Between two axles of a rescue vehicle a drive shaft turns above the electrical tray. A floor must keep leads and shaft apart. One design should serve both bays. The origin is the bay's centre; u runs along the vehicle, in each bay away from the middle axle, y across.

- Fixed under two bars, 10 mm wide at y ±56 mm, by M4 bolts at u ±20 and ±95 mm.
- A shaft coupling turns 2.5 mm above the bars' underside.
- Leads pass at u −30 and 85 mm, y ±34 mm, in grommets made for a 22 mm hole in a 1 mm panel.
- Tray end walls hang from it by 3.5 mm tapping screws at y ±44 mm: at u −14 and 105 mm in one bay, −105 and 105 mm in the other.
- The tray's sides are at y ±61 mm.
- Carries only walls and leads; damp and dusty. Two a year.

Nothing heavy rests here, and the coupling turns 2.5 mm above, so a flat sheet without flanges is right. The grommets ask for a 1 mm panel. I take 5052, which stands damp without paint, and laser-cut outline and holes in one go.

The plate is 220 mm long, which carries it 5 mm past the outermost wall screws, and 121.4 mm wide, 0.3 mm inside the tray on each side. Eight 4.5 mm holes take the M4 bolts under the bars. These bolts hold the sheet along both edges, so it needs no fold for stiffness.

To serve both bays, it has all three pairs of 3.9 mm wall holes, though each bay uses two. All four lead holes are cut as well, and those without a lead get a blanking grommet. That costs a few seconds of cutting and saves a second drawing and a mix-up of two plates. The bolts also fit a plate turned end for end, so at assembly the pair of lead holes nearest an end, at u 85 mm, must lie away from the middle axle.

The part in CadQuery (millimetres):

```python
"""Tunnel plate."""

import cadquery as cq

BAR = 10
BAR_Y = 56
GROMMETS = {"bulkhead": (14, 10, 5), "tunnel": (22, 18, 1), "mast": (16, 12, 5), "deck": (35, 29, 1.5)}  # hole, bore and panel
FLOOR_SCREWS = (20, 95)
TUNNEL_T, TUNNEL_L = 1, 220
WALL_U = 105
MOTOR_WALL_U = -14
WALL_SCREW_Y = 44
TUNNEL_Y, TUNNEL_U = 34, (-30, 85)  # the leads' holes, well beside the prop shaft
TUNNEL_HOLES = [(u, side * TUNNEL_Y) for u in TUNNEL_U for side in (-1, 1)]
CLEAR = {2: 2.4, 2.5: 2.9, 3: 3.4, 4: 4.5, 5: 5.5}


def grid(size, at=(0, 0)):
    """The four corners of a rectangular hole pattern."""
    return [(at[0] + i * size[0] / 2, at[1] + j * size[1] / 2) for i in (-1, 1) for j in (-1, 1)]


TRAY_Y = BAR_Y + BAR / 2


def make_tunnel_plate():
    """The floor of the prop shaft's trough."""
    return (
        cq.Workplane("XY")
        .box(TUNNEL_L, 2 * TRAY_Y - 0.6, TUNNEL_T, centered=(True, True, False))
        .edges("|Z")
        .fillet(2)
        .faces(">Z")
        .workplane(origin=(0, 0, TUNNEL_T))
        .pushPoints([p for u in FLOOR_SCREWS for p in grid((2 * u, 2 * BAR_Y))])
        .hole(CLEAR[4])
        .pushPoints(TUNNEL_HOLES)
        .hole(GROMMETS["tunnel"][0])
        .pushPoints([(u, s * WALL_SCREW_Y) for u in (-WALL_U, MOTOR_WALL_U, WALL_U) for s in (-1, 1)])
        .hole(3.9)
    )


result = make_tunnel_plate()
```
